The roller gears of an etching machine run in a wet chamber at its rear. This cover closes the chamber's service opening.

Datum: the machine's left end and the floor (x, z, in mm), and the rear wall's outer face.

- Opening: x 17 to 596, z 574 to 720, its upper left corner cut to a slope.
- The machine's outline slopes there too, from x 5 at z 690 to x 27 at z 737. Nothing may stand past it.
- Pipe blocks limit the height to between z 555 and 745. The width ends at x 608.
- An upright pipe, x 523 to 545, passes 19 mm behind the wall. Up to z 573 it stands in a socket, x 519 to 549, only 15.5 mm behind the wall. Another, x 436 to 458, stands farther back. Fasteners must be reachable past both.
- A splash cover over these pipes, x 225 to 570, is unscrewed first.
- A 3 mm sponge seal lies under the cover, pressed to 2 mm all round.
- Splashing ferric chloride at 40 °C, no pressure.
- Opened for service with hand tools. 30 a year.

A long cover on a soft seal leaks where it bows between its screws, so stiffness and screw pitch decide this part.

I rout it from 8 mm PVC sheet, about four times as stiff as 5 mm: (8/5)³ = 4.1. With the pressed seal its outer face stands 10 mm off the wall. M5 pan heads add 3.7 mm, which leaves 5 mm to the nearer pipe and 1.8 mm to its socket.

Twelve screws stand in two rows, at a pitch of 108 mm. At that pitch the columns fall at x 480 and 588, clear of both pipes, so with the splash cover off a screwdriver reaches each one straight. The pipes keep the cover from coming straight off, so it slides out to the left, 8 mm of sheet in a gap of 15.5 mm at the socket.

The cover measures 597 x 180 mm, from x 8 to 605 and z 557 to 737. It laps the opening by 17 mm above and below, where the screws pass, and by 9 mm at the ends. The upper left corner is cut to the machine's slope.

CAD program (build123d, mm):

```python
"""Gallery cover. Its x is the machine's x, its y the machine's z. z = 0 is the outer face, 10 mm off the wall, and z runs toward the wall."""

import math
from build123d import *

def grid(us, vs):
    return [(u, v) for u in us for v in vs]


COVER_R = 5
CLEAR = {3: 3.4, 4: 4.5, 5: 5.5, 6: 6.6}  # holes for screws
LEDGE = 5
LEFT = LEDGE
KNEE = 690
ROOF = 850
SLOPE_TOP = 80
SLOPE = math.atan2(SLOPE_TOP - LEFT, ROOF - KNEE)
GALLERY_COVER = (8, 605, 557, 737)
GALLERY_SCREWS, GALLERY_COVER_T = grid(range(48, 600, 108), (565, 729)), 8


def outline(*points):
    """A closed outline through (u, v), or (u, v, corner radius)."""
    Polygon(*(p[:2] for p in points), align=None)
    for u, v, radius in (p for p in points if len(p) == 3):
        fillet(vertices().sort_by_distance((u, v, 0))[0], radius)


def holes(d, points):
    with Locations(*points):
        Circle(d / 2, mode=Mode.SUBTRACT)


def gallery_flange():
    """The outline of cover and gasket, one corner cut back to the slope, and their screw holes."""
    left, right, low, high = GALLERY_COVER
    outline((left, low, COVER_R), (right, low, COVER_R), (right, high, COVER_R),
            (LEFT + (high - KNEE) * math.tan(SLOPE), high), (left, KNEE + (left - LEFT) / math.tan(SLOPE)))
    holes(CLEAR[5], GALLERY_SCREWS)


with BuildPart() as p:
    with BuildSketch():
        gallery_flange()
    extrude(amount=GALLERY_COVER_T)

result = p.part
```
